- Job: one of two upright walls that hold a carrier robot's top plate over its aluminium shelf, and let the wiring through.
- Datum: robot's middle; heights from the shelf's top face.
- Top plate: underside at 203 mm, solid from 142 mm out, to about ±170 mm across; removable, with 6.6 mm holes 158 mm out, at 0 and ±145 mm across.
- Two M12 x 1 proximity switches look inward at a lift nut, on axes 208 mm to one side, at heights 63 and 144 mm.
- Lift tubes, 46 mm thick, rise 135 mm out at ±208 mm across.
- Room beside the wheels: 175 to 197 mm out; close under the top plate, inward to 142 mm as well.
- The harness needs at least 200 x 100 mm in the middle.
- Load: a quarter of a 1.28 kN fore-and-aft pull on the top plate, 320 N; two end walls, at the robot's front and rear, hold the plate as well.
- 80 a year; no press tools.

The wall has to fit a 22 mm gap, hold 320 N at its top edge and carry screws for a removable plate. One piece of 5 mm 5052 does it, laser-cut with a single bend, and it welds to an aluminium shelf.

The upright stands at 180 to 185 mm. It is 540 mm wide at the foot and narrows to 460. The top turns inward as a 40 mm flange under the plate, with three holes for M6 clinch nuts, so the plate unscrews from above. The flange is only 330 mm wide, which keeps it 20 mm clear of the lift tubes.

The harness window is 270 x 127 mm with 20 mm corners. At its lower edge about 255 mm of wall remain: 320 N x 169 mm over that section is 51 MPa. The two M12 x 1 threads for the switches sit beside the window. Holes and nut seats are drilled after bending, so they are true to the flange.

CAD program (FreeCAD, mm):

```python
"""Cross wall. Drawn for the front, with x ahead and y left from the robot's middle. z counts from the floor: the shelf's top face is at 244."""

import FreeCAD as App
import Part
from FreeCAD import Vector

UP = Vector(0, 0, 1)
AHEAD = Vector(1, 0, 0)
RAIL_Y = 208
WALL, WALL_R, FLANGE = 5, 8, 40
CROSS_X = 185
SHELF_Z = 244
TOP_Z = 455
TOP_T = 8
TOP_UNDER = TOP_Z - TOP_T
CROSS_FLANGE_Y = 165
CROSS_NUTS = [(CROSS_X - 27, y) for y in (-145, 0, 145)]
CLINCH_HOLE = {3: 4.25, 4: 5.45, 5: 6.45, 6: 8.75}
STROKE = 75
NUT_Z = 315
LIMIT_SWITCHES = [(RAIL_Y, NUT_Z - 8), (RAIL_Y, NUT_Z - 2 + STROKE)]  # y, z in a cross wall


def bend_block(x0, x1, y, z0, z1, r):
    """A block from -y to y, with its upper front edge rounded."""
    block = Part.makeBox(x1 - x0, 2 * y, z1 - z0, Vector(x0, -y, z0))
    edges = [e for e in block.Edges
             if abs(e.CenterOfMass.x - x1) < 1e-3 and abs(e.CenterOfMass.z - z1) < 1e-3]
    return block.makeFillet(r, edges)


def edges_through(plate, x, z_min):
    """The edges along x that are centred at x and lie above z_min."""
    return [e for e in plate.Edges
            if abs(e.CenterOfMass.x - x) < 1e-3 and e.CenterOfMass.z > z_min]


BEND = WALL_R + WALL

x, top = CROSS_X, TOP_UNDER - BEND

# bent sheet with the flange
outer = bend_block(x - FLANGE, x, CROSS_FLANGE_Y, SHELF_Z, TOP_UNDER, BEND)
inner = bend_block(x - FLANGE - 1, x - WALL, CROSS_FLANGE_Y + 1, SHELF_Z - 1, TOP_UNDER - WALL, WALL_R)
sheet = outer.cut(inner)

# full width of the wall
corners = [(-270, SHELF_Z), (270, SHELF_Z), (230, top), (-230, top), (-270, SHELF_Z)]
profile = Part.makePolygon([Vector(x - WALL, y, z) for y, z in corners])
plate = Part.Face(profile).extrude(AHEAD * WALL)
plate = plate.makeFillet(8, edges_through(plate, x - WALL / 2, top - 1))
wall = sheet.fuse(plate).removeSplitter()

# way for the harness
window = Part.makeBox(WALL, 270, 405 - 278, Vector(x - WALL, -135, 278))
window = window.makeFillet(20, edges_through(window, x - WALL / 2, 0))

tools = [window]
tools += [Part.makeCylinder(12 / 2, WALL, Vector(x - WALL, y, z), AHEAD) for y, z in LIMIT_SWITCHES]
tools += [Part.makeCylinder(CLINCH_HOLE[6] / 2, WALL, Vector(nut_x, nut_y, TOP_UNDER - WALL), UP)
          for nut_x, nut_y in CROSS_NUTS]
for tool in tools:
    wall = wall.cut(tool)

result = wall.removeSplitter()
Part.show(result)
```
